A navigation light shines out of a drone's speed controller through a 10 mm hole, and needs a clear cover that lets it be seen from the sides too. The hole is in the middle of the housing's end wall, 9 mm above its lower edge. That wall is 20 mm high, leans back 2.5°, and has a flat part about 54 mm wide. The cover keeps out the jet of a wash hose and gets knocked when arms are folded. There are 240,000 to make each year.

I choose polycarbonate because a knock from another arm would crack acrylic. It's moulded as a shallow open box that is bonded to the wall by its rim, so there are no screw holes to leak.

The outside is 50 × 19.6 mm, almost the whole flat of the wall. This keeps the glue line clear of the 10 mm hole and gives the light a broad window. The box stands 9 mm proud, so light reaches its side walls as well. Clear, polished walls would pass that light straight on and look dark from beside the arm. So I give the mould's core a fine matt texture, about Ra 2 µm, and the inside of the box scatters light to the sides. The outside stays polished.

The front is 1.6 mm thick and the sides are close to that, which keeps sink marks out of the polished face. Every wall has 3° of draft, so the part leaves the polished cavity and the matt core without scuffing.

CAD program (FreeCAD, mm):

```python
"""Controller lens. Its rim lies on the housing's wall at z = 0 and z points outward.
x runs up the wall and y across it, from the rim's middle, 9.9 above the wall's lower edge."""

import math
import FreeCAD as App
import Part
from FreeCAD import Vector

LENS = (50, 19.6, 9)


def oblong(length, width, radius, z):
    a, b = length / 2, width / 2
    x, y = a - radius, b - radius
    up = Vector(0, 0, 1)
    return Part.Wire([
        Part.makeLine(Vector(a, -y, z), Vector(a, y, z)),
        Part.makeCircle(radius, Vector(x, y, z), up, 0, 90),
        Part.makeLine(Vector(x, b, z), Vector(-x, b, z)),
        Part.makeCircle(radius, Vector(-x, y, z), up, 90, 180),
        Part.makeLine(Vector(-a, y, z), Vector(-a, -y, z)),
        Part.makeCircle(radius, Vector(-x, -y, z), up, 180, 270),
        Part.makeLine(Vector(-x, -b, z), Vector(x, -b, z)),
        Part.makeCircle(radius, Vector(x, -y, z), up, 270, 360),
    ])


def pad(length, width, radius, start, end, draft):
    """Extrudes an oblong from start to end along z; it narrows by the draft on its way."""
    inset = (end - start) * math.tan(math.radians(draft))
    return Part.makeLoft([
        oblong(length, width, radius, start),
        oblong(length - 2 * inset, width - 2 * inset, radius - inset, end),
    ], True, True)


width, height, depth = LENS
lens = pad(height, width, 3, 0, depth, 3)
lens = lens.cut(pad(height - 3.2, width - 3.2, 1.5, 0, depth - 1.6, 3))  # matt all over, about Ra 2 µm, to scatter the light

result = lens
Part.show(result)
```
